A survey boat's thruster pod tilts up between two upright side plates at the stern of each hull; design that plate, 200 a year. Measured from the tilt axis, the flat mounting plate it stands on has its top 25.9 mm below and its aft end 75 mm ahead, and takes M6 screws from below at 100, 220 and 340 mm ahead. The plates' inner faces stand 116 mm apart. Each plate holds an M12 bolt on the axis, another 45 mm ahead of it that carries the tilt stop, and an 8 mm shear pin 45 mm aft, all at axis height. Grounding puts 700 N on the pod 385 mm below the axis, shared by two plates. The raised and lowered pod sweeps everything beyond 85 mm aft of or below the axis. Salt spray, sand and knocks are normal.

The pivot hangs 75 mm behind its support, so this plate is a short cantilever. Grounding gives 700 × 0.385 = 270 N m, or 135 N m a plate, and 3 kN at the shear pin's hole.

I cut it by laser from 12 mm 6061-T6. That thickness leaves 3 mm of metal each side of an M6 thread tapped up into the edge, 16 mm deep. At the aft screw, the weakest section, bending comes to about 90 MPa against a yield of 240.

The foot lies on 290 mm of the support, so the screws get a long lever. Behind the support the plate deepens to 62 mm round the pivot. It ends 61 mm aft of the axis, clear of the raised pod. Bolt holes are 12.1 mm and the pin hole is 8.2 mm, drilled in a jig so that both plates line up. Outer corners have a 14 mm radius. Four 12 mm holes lie between the screws.

The part in OpenSCAD (millimetres):

```openscad
// Pod cheek, drawn lying on its side: the origin is on the tilt axis, x runs aft, y up and z through the thickness.

$fn = 96;
eps = 0.01;

PITCH = 1;  // M6, ISO 261 coarse
GLUE = 0.1;  // bond line on the fabric

TUBE_TOP = 325;
SKIN = 1;  // PVC-coated polyester
SKI_X1 = 2585;
SKI_T = 3;
RAIL_H = 30;
RAIL_Z = TUBE_TOP + GLUE;
SKI_Z = RAIL_Z + RAIL_H + SKIN;
SKI_TOP = SKI_Z + SKI_T;
CHEEK_T = 12;
PIN_HOLE = 12.1;
TILT_X = 2660;
TILT_Z = 385;
LOCK_R = 45;
LOCK_D = 8;
STOP_R = 45;
POD_CHEEK_X = 2295;
POD_CHEEK_SCREWS = [2320, 2440, 2560];
POD_CHEEK_EYES = [2380, 2410, 2480, 2520];
HANGER_BOSS = 30;

sole = SKI_TOP - TILT_Z;
toe = POD_CHEEK_X - TILT_X;
heel = SKI_X1 - TILT_X + 8;

outline = [
    [toe, sole],
    [heel, sole],
    [-40, -HANGER_BOSS],
    [LOCK_R - 15, -HANGER_BOSS],
    [LOCK_R + 16, -12],
    [LOCK_R + 16, 12],
    [15, HANGER_BOSS + 2],
    [-25, HANGER_BOSS + 2],
    [-60, 12],
    [toe, 0]
];

function unit(v) = v / norm(v);

// The arc of radius r that rounds corner p between its neighbours a and b.
function fillet(a, p, b, r) =
    let (
        u = unit(a - p),
        v = unit(b - p),
        half = acos(u * v) / 2,
        centre = p + unit(u + v) * r / sin(half),
        start = p + u * r / tan(half) - centre,
        end = p + v * r / tan(half) - centre,
        from = atan2(start[1], start[0]),
        turn = atan2(start[0] * end[1] - start[1] * end[0], start * end),
        steps = ceil(abs(turn) * $fn / 360)
    )
    [for (i = [0 : steps])
        let (angle = from + turn * i / steps)
        centre + r * [cos(angle), sin(angle)]];

module side() {
    n = len(outline);
    difference() {
        polygon([
            for (i = [0 : n - 1])
                let (p = outline[i])
                each abs(p[1] - sole) > 1
                    ? fillet(outline[(i + n - 1) % n], p, outline[(i + 1) % n], 14)
                    : [p]
        ]);
        for (x = POD_CHEEK_EYES)
            translate([x - TILT_X, sole + 15])
                circle(6);
    }
}

// A tapped hole; a blind one is drilled three pitches deeper than its thread.
module tapped(size, depth) {
    drill_r = (size - PITCH) / 2;
    drill_depth = depth + 3 * PITCH;
    rotate_extrude()
        polygon([
            [0, -eps],
            [size / 2, -eps],
            [size / 2, depth],
            [drill_r, depth],
            [drill_r, drill_depth],
            [0, drill_depth + drill_r / tan(59)]
        ]);
}

difference() {
    linear_extrude(CHEEK_T)
        side();

    for (h = [[-STOP_R, PIN_HOLE], [0, PIN_HOLE], [LOCK_R, LOCK_D + 0.2]])
        translate([h[0], 0, -1])
            cylinder(d = h[1], h = CHEEK_T + 2);

    for (x = POD_CHEEK_SCREWS)
        translate([x - TILT_X, sole, CHEEK_T / 2])
            rotate([-90, 0, 0])
                tapped(6, 16);
}
```
